- Closes the access opening at the foot of a mobile robot's front cover, and should look like part of it.
- The opening is 466 mm wide and 52 high, open at the bottom. The cover round it is 2 mm painted steel.
- Behind it stand two steel tabs, each 30 mm wide and centred 200 mm from the middle. Their front faces lie 2 mm behind the cover's outside and start 4 mm above its lower edge.
- Each tab has an M3 thread 42 mm above that edge.
- Comes off from the front with a hand tool, while the cover stays on.
- Light knocks; 150 a year.

A flat plate is enough here. The two tabs back it only near its ends, with 370 mm free between them, but under a push of 50 N in the middle it bends by about 2 mm, at some 70 MPa, and springs back. I laser-cut it from 2 mm DC01, the depth that the tabs leave, so it lies flush and takes the same paint as the cover.

At 464 x 51 mm it leaves a 1 mm gap at both ends and along the top. Corners of 1 mm radius take the sharpness off.

Two 4 mm holes, 400 mm apart and 42 mm up, match the tabs' threads. With M3 screws they allow half a millimetre each way, enough to centre the panel in its opening by eye. The lower edge has a relief 3 mm high and 442 mm long, which leaves a foot of 11 mm at each end.

CAD program (CadQuery, mm):

```python
"""Front panel. The origin is on the floor under the robot's middle; the cover's lower edge is at z = 140, and its outside at y = -400."""

import cadquery as cq

COVER_HOLE = 4  # for M3; the threads behind are tapped in one jig after welding
HALF_L = 400
SKIN = 2
BODY_Z = 140
PANEL_X, PANEL_Z = 232, 191
RELIEF_H = 3
RELIEF_IN = 11
END_SCREW_X, END_SCREW_Z = 200, (182, 207)
FRONT = cq.Plane.named("XZ", origin=(0, -HALF_L, 0))

PANEL_SCREWS = [(s * END_SCREW_X, END_SCREW_Z[0]) for s in (-1, 1)]

panel = (
    cq.Workplane(FRONT)
    .center(0, (PANEL_Z + BODY_Z) / 2)
    .rect(2 * PANEL_X, PANEL_Z - BODY_Z)
    .extrude(-SKIN)
    .edges("|Y")
    .fillet(1)
)
relief = (
    cq.Workplane(FRONT)
    .center(0, BODY_Z)
    .rect(2 * (PANEL_X - RELIEF_IN), 2 * RELIEF_H)
    .extrude(-SKIN)
    .edges("|Y")
    .fillet(1)
)
screws = cq.Workplane(FRONT).pushPoints(PANEL_SCREWS).circle(COVER_HOLE / 2).extrude(-SKIN)

result = panel.cut(relief).cut(screws)
```
